The back of a toy's rock-shaped remote control has a cell bay that needs a cover. A parent opens it with a screwdriver; a child must not.

Datum: centre of the cell bay, on the middle cell's axis, with y along the cells and z into the handset.

- Three cells, 10.3 mm across, lie side by side at z 0.
- The handset's flat back is at z -7, its wall 1.5 mm thick.
- Opening: 35.4 mm wide, from y -25.9 to 29.7, with a round extension about the screw at y -29.7, of 3.8 mm radius at the back face and 3.65 mm at its floor, z -4.
- The screw is 2.2 x 8 mm, with a 4.2 x 1.8 mm head and a neck of 1.6 x 2.2 mm under it. It enters a boss at z -4 and may not come away from the loosened door.
- The cells' end wall stops at y 26.5; beyond it the inside is free.
- The surface continues the pitted, cracked rock, with a smooth field for battery markings.

Yearly volume: 200,000.

Between the back face and the cells there is 1.85 mm. A flat ABS plate of 1.5 mm fills the opening flush and still clears the cells by 0.35 mm. In plan it is 0.2 mm smaller than the opening all round, but 0.4 mm about the screw, where the opening tapers.

One screw is enough if the far end is hooked. Two tabs, 4.5 mm wide, rise beyond the cells' end wall and reach 1.2 mm past the door's edge, behind the handset's wall. The door is hooked in at a slant and swung shut.

At the screw, a lug thickens the door to 3 mm. The head sinks in flush, over 1.2 mm of plastic with a 1.85 mm hole. The 2.2 mm thread cuts its way through once; after that the thinner neck spins freely and the thread keeps the screw on the door.

The pits, 0.25 mm deep, and the cracks are moulded in. The marking field is a smooth panel sunk 0.15 mm.

The model, in build123d:

```python
"""Handset door."""

import functools
import math
import random
from bisect import bisect
from itertools import accumulate
from build123d import *

WALL = 1.5
RIB = 1.2
DRAFT = 0.7
HEAD_H = 1.8
WELL_D = 4.7
CAPTIVE_D = 1.85
DOOR_HALF = 17.5
DOOR_LUG_R = 3.4
DOOR_TAB_X = 7
DOOR_TAB_W = 4.5
DOOR_HOOK = 1.2
HAND_OUTLINE = [(0, 70.5), (13, 69), (24, 64.8), (34, 58.3), (42, 49.5), (47.3, 38), (49.7, 26), (49, 16), (45.5, 8.5), (39, 2.6), (33, 0), (27, 1.6), (21.5, 6.3), (14, 11), (6.5, 13), (0, 13.4)]
HAND_FRONT, HAND_BACK = (14, 5, 11), (17, 5, 7)  # depth, edge radius at the horns, edge radius at the top
HAND_SCREWS = [(side * x, y) for x, y in ((16.5, 60), (36, 12)) for side in (1, -1)]
HAND_BAY = Pos(0, 37, -10) * Rot(0, 0, 90)
HAND_DOOR_Y, HAND_DOOR_SCREW_Y = (-25.7, 29.5), -29.7
BUTTONS = {
    "forward": ((-19.5, 36), [(-22, 50), (-11.5, 47), (-9.5, 34.5), (-15.5, 23), (-30, 23.5), (-28, 46)]),
    "turn": ((19.5, 36), [(18, 49.5), (27.5, 47), (30.5, 37.5), (28, 27.5), (14.5, 22.5), (10, 25), (8.5, 39.5), (13, 47.5)]),
}
LABELS = {1: [(7, 32), (-7, 32), (-11, 20), (11, 20)], -1: [(8, 37), (-21, 37), (-21, 21.5), (8, 21.5)]}  # smooth panels on the front and on the door
CRACKS = {  # each runs on over the edge to the seam
    1: [[(32, 33), (37, 33.5), (41, 36), (45, 37)], [(23, 17), (27, 13), (30, 8), (31.5, 3)], [(20, 54), (23, 58), (25, 61)], [(-32, 44), (-35.5, 47.5), (-38, 50)], [(-14, 57), (-17, 61), (-18, 64.5)], [(-33, 22), (-39, 19), (-46.5, 18)], [(-0.5, 18.5), (-1.5, 15.5)]],
    -1: [[(2.5, 44.5), (9, 54.5), (11, 66)], [(-12.5, 39), (-13.5, 48), (-17.5, 54), (-22, 58), (-24, 61.5)], [(-21, 42.5), (-26, 52), (-31, 57)], [(38, 40), (45, 37)], [(28, 9), (31.5, 3)], [(-39, 21), (-46.5, 18)]],
}
CRACK_R, CRACK_DEEP = 0.9, 0.35
PIT_PITCH, PIT_SIZE, PIT_DEEP = 3.9, (2.4, 0.9), 0.25  # the rock texture


def post(x, y, root, end, d, draft=DRAFT):
    """A round post or cored hole, d across at its end and wider toward its root."""
    return Solid.make_cone(d / 2 + abs(end - root) * math.tan(math.radians(draft)), d / 2, abs(end - root), Plane((x, y, root), z_dir=(0, 0, end - root)))


def across(profile, half):
    """A side profile (y, z), drawn out to both sides."""
    return Solid.extrude(Face(Wire.make_polygon([(-half, y, z) for y, z in profile])), (2 * half, 0, 0))


def spaced(points, count):
    """So many points at even steps along a polyline."""
    run = [0, *accumulate(math.dist(a, b) for a, b in zip(points, points[1:]))]
    spots = [(min(bisect(run, s := run[-1] * i / (count - 1)), len(run) - 1) - 1, s) for i in range(count)]
    return [tuple(a + (b - a) * (s - run[k]) / (run[k + 1] - run[k]) for a, b in zip(points[k], points[k + 1])) for k, s in spots]


def row_at(rows, place):
    k = min(max(bisect(rows, place, key=lambda r: r[0]), 1), len(rows) - 1)
    t = min(max((place - rows[k - 1][0]) / (rows[k][0] - rows[k - 1][0]), 0), 1)
    return [a + (b - a) * t for a, b in zip(rows[k - 1], rows[k])]


def oval(turn, power):
    return tuple(math.copysign(abs(v) ** (2 / power), v) for v in (math.cos(turn), math.sin(turn)))


def nick(at, normal, along, long, wide, deep):
    """A cutter for a short round-bottomed mark in a surface."""
    small, large = wide**2 / (8 * deep) + deep / 2, long**2 / (8 * deep) + deep / 2
    half = math.degrees(math.acos(1 - (deep + 0.25) / large))
    plane = Plane(at + normal * (large - deep), x_dir=-normal, z_dir=normal.cross(along))
    return plane * (Rot(0, 0, -half) * Solid.make_torus(large - small, small, major_angle=2 * half))


@functools.cache
def hand_rim(count):
    """Points round the handset's seam, each with the way inward."""
    ring = [*HAND_OUTLINE, *((-x, y) for x, y in HAND_OUTLINE[-2:0:-1])]
    line = Edge.make_spline([Vector(p) for p in ring], periodic=True)
    return [(line @ (k / count), (line % (k / count)).rotate(Axis.Z, -90)) for k in range(count)]


def hand_profile(side, y, inset, count):
    """The handset's rounded edge, from the seam to its flat face: how far in, and how high."""
    deep, small, large = HAND_FRONT if side > 0 else HAND_BACK
    t = min(max((y - 8) / 36, 0), 1)
    radius = small + (large - small) * t * t * (3 - 2 * t)
    bow = spaced([(0.94 * (1 - c) + 0.06 * s, s) for c, s in (oval(math.pi * k / 200, 2.8) for k in range(100))] + [(1, 1)], count)
    return [(inset + (radius - inset) * d, side * ((deep - inset + bool(inset)) * z - bool(inset))) for d, z in bow]


def nearest_rim(x, y):
    return min(hand_rim(360), key=lambda e: (e[0].X - x) ** 2 + (e[0].Y - y) ** 2)


def hand_spot(x, y, side, inset=0):
    """The point of the handset's front (1) or back (-1) over x, y, and how far inside the outline it lies."""
    p, way = nearest_rim(x, y)
    inside = (Vector(x, y) - p).dot(way)
    return Vector(x, y, row_at(hand_profile(side, p.Y, inset, 60), inside)[1]), inside


def outline_face(points, grow, radius):
    """A polygon with round corners, so much larger all round."""
    with BuildSketch() as plan:
        Polygon(*points, align=None)
        offset(amount=grow, kind=Kind.INTERSECTION)
        fillet(plan.vertices(), radius + grow)
    face = plan.sketch.face()
    return face if face.normal_at().Z > 0 else -face


def crack_line(points, side):
    """The way of a crack's cutter: it dips into the face, and runs over the edge past the seam."""
    lift, (p, way) = CRACK_DEEP - CRACK_R, nearest_rim(*points[-1])
    spots = [hand_spot(*at, side, lift) for at in spaced(points, 2 * len(points))]
    edge = [p + way * d + Vector(0, 0, z) for d, z in hand_profile(side, p.Y, lift, 9)[::-1] if d < spots[-1][1] - 1]
    return [spots[0][0] + Vector(0, 0, side * 2 * CRACK_DEEP), *(at for at, _ in spots[1:]), *edge]


def cracks(side):
    paths = [Edge.make_spline(crack_line(points, side)) for points in CRACKS[side]]
    return [Solid.sweep(Wire.make_circle(CRACK_R, Plane(path @ 0, z_dir=path % 0)), Wire([path])) for path in paths]


@functools.cache
def pits(side):
    """The pits of the handset's front or back, each with its middle point; they keep off the cracks, panels and openings."""
    panels = [*(points for _, points in BUTTONS.values()), [(8, 47), (8, 59), (-8, 59), (-8, 47)]] if side > 0 else []
    smooth = [outline_face(points, 1.8, 1) for points in (LABELS[side], *panels)]
    wells = [] if side > 0 else [*HAND_SCREWS, (-HAND_DOOR_SCREW_Y, HAND_BAY.position.Y)]
    dice, marks = random.Random(side), []
    taken = [Vector(p) for points in CRACKS[side] for p in spaced([tuple(p) for p in crack_line(points, side)], 30)]
    for row in range(21):
        for column in range(-13, 14):
            x, y = (column + row % 2 / 2 + dice.uniform(-0.22, 0.22)) * PIT_PITCH, 2 + (row + dice.uniform(-0.25, 0.25)) * PIT_PITCH * 0.85
            at, inside = hand_spot(x, y, side)
            if inside < 2 or any(f.is_inside((x, y, 0)) for f in smooth) or any(math.dist((x, y), p) < 5.2 for p in wells) or any((at - p).length < 2.8 for p in taken):
                continue
            wide, high = (hand_spot(x + a, y + b, side)[0] - hand_spot(x - a, y - b, side)[0] for a, b in ((0.3, 0), (0, 0.3)))
            marks.append((at, nick(at, wide.cross(high).normalized() * side, Vector(x, y - 30).normalized().rotate(Axis.Z, dice.uniform(-25, 25)), *PIT_SIZE, PIT_DEEP)))
            taken.append(at)
    return marks


def door_margin(at):
    """How far a point of the handset's back lies inside the door's outline."""
    x, y, _ = Plane(HAND_BAY).to_local_coords(at)
    return min(DOOR_HALF - abs(x), y - HAND_DOOR_Y[0], HAND_DOOR_Y[1] - y)


HAND_SKIN = -HAND_BACK[0] - HAND_BAY.position.Z  # the back face, in the bay's frame


def hand_door_plan(gap):
    with BuildSketch(Plane.XY.offset(HAND_SKIN - 1)) as plan:
        with Locations((0, sum(HAND_DOOR_Y) / 2)):
            RectangleRounded(2 * (DOOR_HALF + gap), HAND_DOOR_Y[1] - HAND_DOOR_Y[0] + 2 * gap, 1 + gap)
        with Locations((0, HAND_DOOR_SCREW_Y + DOOR_LUG_R)):
            SlotCenterToCenter(2 * DOOR_LUG_R, 2 * (DOOR_LUG_R + gap), rotation=90)
    return plan.sketch.face()


inner, end = HAND_SKIN + WALL + 0.05, HAND_DOOR_Y[1]
with BuildPart() as door:
    extrude(Pos(0, 0, 1) * hand_door_plan(0), WALL)
    add([HAND_BAY.inverse() * mark for mark in (*cracks(-1), *(pit for at, pit in pits(-1) if door_margin(at) > 1.6))], mode=Mode.SUBTRACT)
    extrude(HAND_BAY.inverse() * Pos(0, 0, 0.15 - HAND_BACK[0]) * outline_face(LABELS[-1], 0.01, 0.5), -1, mode=Mode.SUBTRACT)
    add(post(0, HAND_DOOR_SCREW_Y, HAND_SKIN + 0.5, HAND_SKIN + 3, 2 * DOOR_LUG_R - 0.2))
    for x in (DOOR_TAB_X, -DOOR_TAB_X):
        add(Pos(x, 0, 0) * across([(end - 1.4, inner - 1), (end, inner - 1), (end, inner + 0.15), (end + DOOR_HOOK, inner + 0.15), (end + DOOR_HOOK, inner + 0.15 + RIB), (end - 1.3, inner + 0.15 + RIB)], DOOR_TAB_W / 2))
    add([post(0, HAND_DOOR_SCREW_Y, HAND_SKIN - 1, HAND_SKIN + HEAD_H, WELL_D), post(0, HAND_DOOR_SCREW_Y, HAND_SKIN, HAND_SKIN + 4, CAPTIVE_D, 0.01)], mode=Mode.SUBTRACT)

result = door.part
```
